- Closes a toy robot's gearbox from behind and carries its circuit board; 200,000 a year.
- Datum: post axis x = 0; joint face y = 0, y to the back; z from the floor. Points are (x, z).
- Front half: 51 wide, z 65.6 to 109. Its screw bosses, 4.6 across, reach y = 2 at (−17.5, 76) and (18, 93); two more, 4.9 across, reach y = 0 at (−7.5, 116) and (19.6, 116).
- Shared with it: post journals 7 across, z 65 to 69.2 and 93.3 to 96.4; 2 mm gear pins at x = 0, z 97.9 to 107.9, and x = −12.55, z 85.9 to 107.9.
- 6 mm shaft along y at (11.9, 76).
- Gears reach y = 10.5; a wall stands at y = 13.9.
- Motor above, z 109 to 134, in a pocket of the front half, 22.8 wide outside and 20.4 inside, both centred on x = 6.05; rear flat at y = −0.48.
- Board face y = 5, holes (−4, 157.5), (12, 157.5).
- Body posts end at y = 1.2, at (±29.5, 95).
- Post torque: up to 87 mN m.
- Lift: a cam on the 6 mm shaft and guide posts on the front half load the gearbox with up to 22 N, up or down; when one hand is held, this acts in line with that arm's pin, x = ±29.8.
- Body ledges hold the case from below at x = ±15 and from above at x = ±23.15.

The gears reach 10.5 mm back and a wall stands at 13.9, so the case is 12.8 deep with a 1.2 mm wall. That leaves 1.1 mm on either side. The loads are small. 87 mN m over ears 59 mm apart is 1.5 N. When one hand is held, the lift's 22 N acts at x = 29.8; if the ears bore it alone, the nearer one would take all 22 N, or 8.0 MPa where its 2.3 mm screw bears on 1.2 mm of plastic. ABS yields at about 40 MPa, and the body's ledges help. Moulded ABS is enough.

Journals and pins lie in the joint, so their half seats form on the core without slides: 7.2 mm for the post, which runs, and 2.04 for the pins, which stand still. Ribs carry these seats, with lead-ins where they meet the front half. The cross shaft gets a bore in a boss.

Two screw heads are sunk in wells that also centre the front half's bosses. Above the case the piece thins to a flat 1.2 mm plate. A 9 × 14 mm pad on it touches the motor's flat and keeps it from turning. The plate runs on as two ribbed rails to the board's screws. The ears widen to 12.4 mm where they leave the case.

The part in CadQuery (millimetres):

```python
"""Gearbox rear."""

import math
import cadquery as cq

WALL = 1.5
DRAFT, CORE_DRAFT = 1, 0.7  # of walls; of bosses, ribs and bores
RUN = 0.2
LEAD_IN = 0.4  # at the seats' mouths; the ribs get 0.3
SCREW_D, PILOT_D, BOSS_D, WELL_D, WELL_BORE = 2.3, 1.9, 4.6, 7.4, 5  # tapping screws, their bosses and the wells that sink them
MEET, NOSE = 2, 1  # the y at which a boss meets its well, and how far the well grips it
PIN_D = 2
BOARD_Z = 119.5
BOARD_Y = 5
RAILS, BOARD_HOLE = (-4, 12), 38  # x of the two rails that carry the board, and the height of its screws over its lower edge at BOARD_Z
MODULE = 0.5
PINION = 10
FIRST_WHEEL = 30
OUTPUT_WHEEL = 40
WORM_WHEEL = 30
PLUS_FORM = (0.2, 1.15, 1.2)
SPREAD = 0.05
SECOND_X = -(MODULE * (PINION + OUTPUT_WHEEL) / 2 + SPREAD)  # the first step gear stands over the post
MOTOR_ANGLE, MOTOR_AWAY = -53, MODULE * (PINION + FIRST_WHEEL) / 2 + SPREAD
MOTOR_X, MOTOR_Y = MOTOR_AWAY * math.cos(math.radians(MOTOR_ANGLE)), MOTOR_AWAY * math.sin(math.radians(MOTOR_ANGLE))
MOTOR_D = 20.1
MOTOR_FLATS = 15.1
MOTOR_L = 25
CASE_X, CASE_Z, CASE_Y, CASE_WALL, CASE_CORNER = 25.5, (65.6, 109), 12.8, 1.2, 6
CASE_SCREWS, CRADLE_SCREWS, CASE_EAR = [(-17.5, 76), (18, 93)], [(-7.5, 116), (19.6, 116)], (29.5, 95)
CASE_EAR_ROOT = 13
JOURNAL_D = 7
WORM_D = 8.6
WORM_Z = (65, 69.2, 82.3)
SLEEVE_Z = (92, 93.3, 96.4)
SECOND_Z = (88.1, 92.8, 100, 102.5)
FIRST_Z = (99.7, 103.3)
GEAR_TOP = 106
SHAFT_TOP, SHAFTS = 107.9, (10, 22)
CAM_AT = (WORM_D / 2 + MODULE * (WORM_WHEEL / 2 + PLUS_FORM[0]), 76)
CAM_SHAFT = 6


def tan(degrees):
    return math.tan(math.radians(degrees))


def both(point):
    return [(s * point[0], point[1]) for s in (1, -1)]


def rod(centre, d, y0, y1, draft=0):
    """A round along y, d across at y0, that widens toward y1 by draft degrees."""
    start, way, length = cq.Vector(centre[0], y0, centre[1]), cq.Vector(0, y1 - y0, 0), abs(y1 - y0)
    if draft:
        return cq.Solid.makeCone(d / 2, d / 2 + length * tan(draft), length, start, way)
    return cq.Solid.makeCylinder(d / 2, length, start, way)


def prism(*sections):
    """A solid along y through outlines, each given as its y and its points."""
    wires = [cq.Wire.makePolygon([cq.Vector(x, y, z) for x, z in points], close=True) for y, points in sections]
    return cq.Solid.makeLoft(wires, True)


def oblong(x0, x1, z0, z1, grow=0):
    return [(x0 - grow, z0 - grow), (x1 + grow, z0 - grow), (x1 + grow, z1 + grow), (x0 - grow, z1 + grow)]


def tipped(rib, y0, y1, lead=LEAD_IN):
    """An oblong drawn along y, with draft, and a lead-in round its end at y0."""
    return prism((y0, oblong(*rib, -lead)), (y0 + 1.5 * lead, oblong(*rib)), (y1, oblong(*rib, (y1 - y0) * tan(CORE_DRAFT))))


def boss(point, tip, d=BOSS_D):
    """A boss that stands on the wall and ends at y = tip."""
    return rod(point, d, tip, 45, CORE_DRAFT)


def case_outline(inset):
    corner = inset * tan(22.5)
    half = [(CASE_X - CASE_CORNER - corner, CASE_Z[0] + inset), (CASE_X - inset, CASE_Z[0] + CASE_CORNER + corner), (CASE_X - inset, CASE_Z[1] - inset)]
    return half + [(-x, z) for x, z in half[::-1]]


def case_skin(inset):
    depth = CASE_Y - inset
    return cq.Workplane(obj=prism((0, case_outline(inset)), (depth, case_outline(inset + depth * tan(DRAFT)))))


# the half shell, with its ribs, the cam's boss and the screws' wells
ribs = [(-6, 6, CASE_Z[0], WORM_Z[1] - 0.3), (-6.5, 6.5, SLEEVE_Z[1] + 0.1, SLEEVE_Z[2] - 0.9), (-3.5, 2.6, SLEEVE_Z[2] + 0.6, FIRST_Z[0] - 0.25),
        (SECOND_X - 3.5, SECOND_X + 3.5, SHAFT_TOP - SHAFTS[1] - 1, SECOND_Z[0] - 0.25), (SECOND_X - 3.5, 2.6, GEAR_TOP + 0.25, CASE_Z[1])]
room = case_skin(CASE_WALL)
for rib in ribs:
    room = room.cut(tipped(rib, 0, 20, 0.3))
room = room.cut(boss(CAM_AT, 2.75, CAM_SHAFT + 2.6))
for p in CASE_SCREWS:
    room = room.cut(boss(p, MEET - NOSE, WELL_D))
case = case_skin(0).cut(room)

# Half holes in the seam for the post's journals and the gear shafts; their mouths are chamfered.
seats = [(0, (JOURNAL_D + RUN) / 2, CASE_Z[0] - 1, WORM_Z[1]), (0, (JOURNAL_D + RUN) / 2, SLEEVE_Z[1], SLEEVE_Z[2]),
         *((x, PIN_D / 2 + 0.02, SHAFT_TOP - length - 0.1, SHAFT_TOP + 0.1) for x, length in zip((0, SECOND_X), SHAFTS))]
for x, r, z0, z1 in seats:
    seat = cq.Workplane("XY", origin=(x, 0, z0))
    mouth = seat.polyline([(r + LEAD_IN, 0), (0, r - 0.1), (-r - LEAD_IN, 0), (0, 0.1 - r)]).close().extrude(z1 - z0)
    case = case.cut(cq.Workplane("XY", origin=(x, 0, z0)).circle(r).extrude(z1 - z0).union(mouth))
case = case.cut(rod(CAM_AT, CAM_SHAFT + 0.3, 2, 14, -CORE_DRAFT)).cut(rod(CAM_AT, CAM_SHAFT, 3.3, 2.7, 40))

# the lid of the motor's pocket
lid = (
    cq.Workplane("XZ")
    .moveTo(MOTOR_X, CASE_Z[1] - 0.5 + (MOTOR_L - 2) / 2)
    .rect(MOTOR_D + 0.3 + 2 * CASE_WALL, MOTOR_L - 2)
    .extrude(-CASE_WALL)
)
cradle = (
    cq.Workplane("XZ")
    .moveTo((CRADLE_SCREWS[0][0] + CRADLE_SCREWS[1][0]) / 2, CRADLE_SCREWS[0][1])
    .slot2D(CRADLE_SCREWS[1][0] - CRADLE_SCREWS[0][0] + 5.6, 5.6)
    .extrude(-CASE_WALL)
)
# the board's bracket
bracket = (
    cq.Workplane("XZ")
    .polyline(oblong(RAILS[0] - BOSS_D / 2 + 0.4, RAILS[1] + BOSS_D / 2 - 0.4, CASE_Z[1] - 0.5, BOARD_Z + BOARD_HOLE)).close()
    .polyline(oblong(RAILS[0] + 2.5, RAILS[1] - 2.5, CASE_Z[1] + MOTOR_L, BOARD_Z + BOARD_HOLE - 3)).close()
    .extrude(-CASE_WALL)
)
case = case.union(lid.union(cradle).union(bracket))

# ears for the torso's posts
ear_outline = [(x, CASE_EAR[1] + z) for x, z in ((CASE_X - 0.5, -CASE_EAR_ROOT / 2), (CASE_EAR[0] + 1.5, -2.6), (CASE_EAR[0] + 1.5, 2.6), (CASE_X - 0.5, CASE_EAR_ROOT / 2))]
ear = (
    cq.Workplane("XZ").polyline(ear_outline).close().extrude(-CASE_WALL)
    .union(cq.Workplane("XZ").moveTo(*CASE_EAR).circle(3.2).extrude(-CASE_WALL))
)
case = case.union(ear).union(ear.mirror("YZ"))

for x in RAILS:
    z = BOARD_Z + BOARD_HOLE
    rail = (x - 0.6, x + 0.6, CASE_Z[1] - 0.5, z)
    case = case.union(prism((BOARD_Y, oblong(*rail)), (CASE_WALL, oblong(*rail, (BOARD_Y - CASE_WALL) * tan(CORE_DRAFT)))))
    case = case.union(rod((x, z), BOSS_D, BOARD_Y, 0, CORE_DRAFT))
    # The pilot hole of a tapping screw, with its lead-in.
    case = case.cut(rod((x, z), PILOT_D, BOARD_Y - 0.3, 0, -CORE_DRAFT)).cut(rod((x, z), PILOT_D, BOARD_Y - 0.3, BOARD_Y + 0.1, 40))

# presses on the motor's flat
case = case.union(cq.Workplane("XZ").moveTo(MOTOR_X, CASE_Z[1] + 10).rect(9, 14).extrude(-(MOTOR_Y + MOTOR_FLATS / 2)))

# The room for a screw's head, its shank, and the tip of the boss that it goes into.
for p in CASE_SCREWS:
    case = (
        case.cut(rod(p, WELL_BORE, MEET + WALL, 45, CORE_DRAFT))
        .cut(rod(p, SCREW_D + 0.2, MEET - 0.5, MEET + WALL + 0.5))
        .cut(rod(p, BOSS_D + 0.12, MEET, -1, 5))
    )
for p in [*CRADLE_SCREWS, *both(CASE_EAR)]:
    case = case.cut(rod(p, SCREW_D + 0.2, -1, CASE_Y + 1))

result = case
```
